This ring turns inside a keyless drill chuck and drives three jaws at once. Heights run forward from the plane of the bearing's ball centres.

- Jaws: 5.95 mm rods at 120°, leaning 16°, axes meeting at 34.9. Their grooves have a 1.5 mm right-hand lead and 60° form; crests lie 0.8 mm under the rod's back, 1.05 mm deep.
- Opening must end on this part: each jaw has a shoulder, 30° from square, whose root then stands at 5.7.
- Balls: 28 of 2.5 mm on a 31.8 mm circle, force leaning 20°, bearing on the outer side of this part's track.
- Retainer: flat face at 6.8, diameter 22.9 to 25.4; 0.1 mm of end play.
- Driving sleeve: eight keys, 3.1 mm wide, inward to radius 14.4, back to 3.9; bore 35.9 mm; 8 N m.
- The body's 19.55 mm front must pass through.
- Thrust 4.35 kN, plus the thread's spreading force. The maker cannot fracture-split hardened rings. 200,000 a year.

Thread and ball track both need a hard surface, and the thread tries to spread the ring. I make it in one closed piece of 100Cr6, turned from tube, threaded, slotted, hardened, then ground on race and thread crests.

The thread lies on a 16° cone to follow the jaws. Its ridges enter the grooves by 0.7 mm and its roots clear the jaws' crests by 0.15 mm. About 4.6 mm of thread puts three ridges on each jaw. The smallest bore is 19.8 mm, so the ring passes over the body.

In front, a countersink 30° from square meets the jaws' shoulders face to face. Being turned, it needs no clocking to the thread.

Eight slots, 3.4 mm wide and 3.2 mm deep, take the keys with 0.15 mm a side. Their round inner ends stop at radius 12.7 mm, which leaves about 1.4 mm to the countersink. The race, of 1.35 mm radius, rises on the outer side and is open inward to the wheel.

The part in FreeCAD (millimetres):

```python
"""Nut. In one piece: its bore passes over the body's nose, and it is screwed onto the jaws.

Heights here run forward from the body's rear face; the plane of the ball centres, the brief's zero, lies at 26.3.
"""

import FreeCAD as App
import Part
from FreeCAD import Vector
from math import cos, radians, sin, tan

LEAN = 16
APEX_Z = 61.2  # where the three jaws' axes meet
JAW_ANGLES = (0, 120, 240)
JAW_BORE = 6
JAW_D = JAW_BORE - 0.05
SLOPE = tan(radians(LEAN))
LEAD, FLANK = 1.5, 30
STROKE = 17  # opens the lands to 10.35 mm, or 10.15 with all play taken up
RECESS = 0.8  # the crests lie this far under the jaw's back, which leaves a shoulder ahead of them: the opening stop
TEETH = 15
TOOTH_DEPTH = 1.05
FIRST_TOOTH = 0.12
NUT_CREST, NUT_ROOT, NUT_ROOT_W = 0.7, 0.15, 0.25
ROOT_OFFSET = 0.58  # leads from a ridge of the nut back to its root: over a half, on the cone
FLANK_SLOPE = tan(radians(FLANK))
BALL_D = 2.5
BALL_R = 15.9
BALL_Z = 26.3
RACE_R, RACE_SPAN, CONTACT = 1.35, 45, 20  # angles from the axis
NUT_D, NUT_TOP, NUT_CHAMFER = 35, 33, 1
STOP_RIM = 0.15  # the countersink on which the jaws' shoulders land reaches this far beyond their backs
SLOTS, SLOT_ANGLE, SLOT_W, SLOT_DEPTH, SLOT_R = 8, 22.5, 3.4, 3.2, 14.4


def back_r(z):
    """Radius of the cone that the jaws' backs lie on."""
    return (APEX_Z - z) * SLOPE + JAW_D / 2 / cos(radians(LEAN))


def stop_cone(depth):
    """(r, z) on the nut's countersink, at a depth under the jaws' backs."""
    z = NUT_TOP - (depth + STOP_RIM) * FLANK_SLOPE / (1 + SLOPE * FLANK_SLOPE)
    return back_r(z) - depth, z


def tooth_root(leads):
    """(r, z) of a groove so many leads behind the one whose front flank is the jaws' shoulder."""
    z = stop_cone(RECESS + TOOTH_DEPTH)[1] + STROKE - leads * LEAD
    return back_r(z) - RECESS - TOOTH_DEPTH, z


def tooth_roots(k):
    """The grooves of jaw k, from tip to tail; each jaw is a third of a lead ahead of the last."""
    return [tooth_root(FIRST_TOOTH + (JAW_ANGLES[-1] - JAW_ANGLES[k]) / 360 + i) for i in range(TEETH)]


def race(side):
    """Pole, middle and lip of a race's arc, each (r, z); side is -1 for the washer and 1 for the nut."""
    toward = lambda angle: Vector(sin(radians(angle)), 0, cos(radians(angle))) * side
    centre = Vector(BALL_R, 0, BALL_Z) - toward(CONTACT) * (RACE_R - BALL_D / 2)
    return [(p.x, p.z) for p in (centre + toward(angle) * RACE_R for angle in (0, RACE_SPAN / 2, RACE_SPAN))]


def nut_root(turn):
    """(r, z) of the root of the nut's thread toward +X; turn 0 is about the middle of the nut."""
    z = tooth_roots(0)[int(STROKE / LEAD)][1] + LEAD * (turn - ROOT_OFFSET)
    return back_r(z) - RECESS + NUT_ROOT, z


pole, middle, lip = race(1)
outline = Part.makePolygon([Vector(r, 0, z) for r, z in (
    lip, (NUT_D / 2, lip[1]), (NUT_D / 2, NUT_TOP - NUT_CHAMFER), (NUT_D / 2 - NUT_CHAMFER, NUT_TOP),
    stop_cone(-STOP_RIM), stop_cone(RECESS + NUT_CREST), (back_r(pole[1]) - RECESS - NUT_CREST, pole[1]), pole,
)])
groove = Part.Arc(*[Vector(r, 0, z) for r, z in (pole, middle, lip)]).toShape()
nut = Part.Face(Part.Wire(outline.Edges + [groove])).revolve(Vector(0, 0, 0), Vector(0, 0, 1), 360)

pitch = LEAD / cos(radians(LEAN))  # along the cone
# a conical helix widens as it climbs, so each turn is flipped to run down from the nut's front
path = Part.Wire([
    Part.makeHelix(pitch, pitch, r, LEAN)
    .rotated(Vector(0, 0, 0), Vector(1, 0, 0), 180)
    .translated(Vector(0, 0, z))
    .Edges[0]
    for r, z in map(nut_root, range(3, -3, -1))
])
root_r, root_z = nut_root(3)
corners = [
    Vector(root_r - depth, 0, root_z + side * (NUT_ROOT_W / 2 + depth * FLANK_SLOPE))
    for depth, side in ((0, -1), (0, 1), (1.15, 1), (0.8, -1))
]
profile = Part.makePolygon(corners + corners[:1])
thread = path.makePipeShell([profile], True, True)  # solid, Frenet
nut = nut.cut(thread)

a = Vector(SLOT_R, -SLOT_W / 2, NUT_TOP)
b = Vector(SLOT_R, SLOT_W / 2, NUT_TOP)
tip = Vector(SLOT_R - SLOT_W / 2, 0, NUT_TOP)
out = Vector(6, 0, 0)  # past the rim
slot = Part.Face(Part.Wire([
    Part.Arc(a, tip, b).toShape(),
    Part.LineSegment(b, b + out).toShape(),
    Part.LineSegment(b + out, a + out).toShape(),
    Part.LineSegment(a + out, a).toShape(),
])).extrude(Vector(0, 0, -SLOT_DEPTH))
for i in range(SLOTS):
    nut = nut.cut(slot.rotated(Vector(0, 0, 0), Vector(0, 0, 1), SLOT_ANGLE + i * 360 / SLOTS))

result = nut
Part.show(result)
```
